Three motor wires, each up to 2 mm thick, run along the top of a quadcopter arm under a spinning propeller and need a guard. From the motor axis, the motor's base takes up the first 10 mm and a clamping plate begins at 43 mm. The arm is flat there and 9.5 mm wide at its narrowest. The guard is stuck down on its underside. Owners want to see a chafed wire without removing anything, and the guard should survive a knock from a stone. It carries no flight load and should weigh next to nothing. The yearly number is 4,000.

Polycarbonate is clear and tough, so it shows the wires and takes knocks. The section is constant, which lets me saw it from extruded tube with no tool for the part itself.

Outside it is 8 x 4.5 mm with a 0.5 mm wall, leaving 7 x 3.5 mm inside: three 2 mm wires lie side by side in 6 mm. The 8 mm width stays within the arm's 9.5 mm, and the flat underside gives the adhesive its area. A closed tube also holds the wires if the adhesive lets go, which an open channel wouldn't. The length is 30.5 mm. That fits the 33 mm between motor and plate and leaves a little room for the wires to turn down to the motor. Outer corners have a 0.6 mm radius.

The part in CadQuery (millimetres):

```python
"""Wire cover. x runs along the arm; the origin is the middle of the tube, which lies 27.5 mm from the motor axis."""

import cadquery as cq

COVER_L = 30.5
COVER_W = 8
COVER_H = 4.5
COVER_WALL = 0.5
COVER_R = 0.6

cover = (
    cq.Workplane("YZ")
    .rect(COVER_W, COVER_H)
    .extrude(COVER_L / 2, both=True)
    .edges("|X")
    .fillet(COVER_R)
)
bore = (
    cq.Workplane("YZ")
    .rect(COVER_W - 2 * COVER_WALL, COVER_H - 2 * COVER_WALL)
    .extrude(COVER_L / 2, both=True)
    .edges("|X")
    .fillet(COVER_R - COVER_WALL)
)

result = cover.cut(bore)
```
